Behind each shaft O-ring of a small air actuator there is a ball bearing with thin shields, and pressure would push the rubber into it. Please design the part that goes between them. Measured outward from the inner end of the O-ring's space, the bearing's face is at 2.4 mm, and the 1.5 mm O-ring needs at least 1.8 of that. The housing bore is 10.1 across and the turning shaft 7.5. At the bearing's face the fixed outer ring spans 9 to 10 across, the shield is set back 0.2, and the inner ring, 7 across, turns with the shaft. Pressure reaches 7 bar, with a 10.5 bar proof test. The space is greased and runs at 5 to 60 °C. Each actuator has two, so 10,000 a year.

A flat washer is enough, provided that it rests only on the bearing's fixed ring. At 10 mm across it drops into the 10.1 mm bore and overlaps the outer ring by about half a millimetre all round.

The 7.8 mm hole clears the shaft by 0.15 mm. Even pushed to one side of the bore it does not touch, and the turning inner ring lies well inside it.

At 0.5 mm thick it leaves 1.9 mm for the O-ring. Proof pressure pushes with 1.05 × π × (5.05² − 3.75²) = 38 N, which is under 3 MPa of shear where the outer ring supports it.

I stamp it from 304 stainless sheet, hole and outline in one stroke so that they are concentric, and tumble it to take off burrs that would cut the O-ring.

CAD program (build123d, mm):

```python
"""Back-up ring. z = 0 is its face toward the O-ring, 1.9 mm outward from the inner end of the O-ring's space; +z points to the bearing."""

from build123d import *

BACKUP_D, BACKUP_BORE, BACKUP_T = 10, 7.8, 0.5

with BuildPart() as ring:
    with BuildSketch():
        Circle(BACKUP_D / 2)
        Circle(BACKUP_BORE / 2, mode=Mode.SUBTRACT)
    extrude(amount=BACKUP_T)

result = ring.part
```
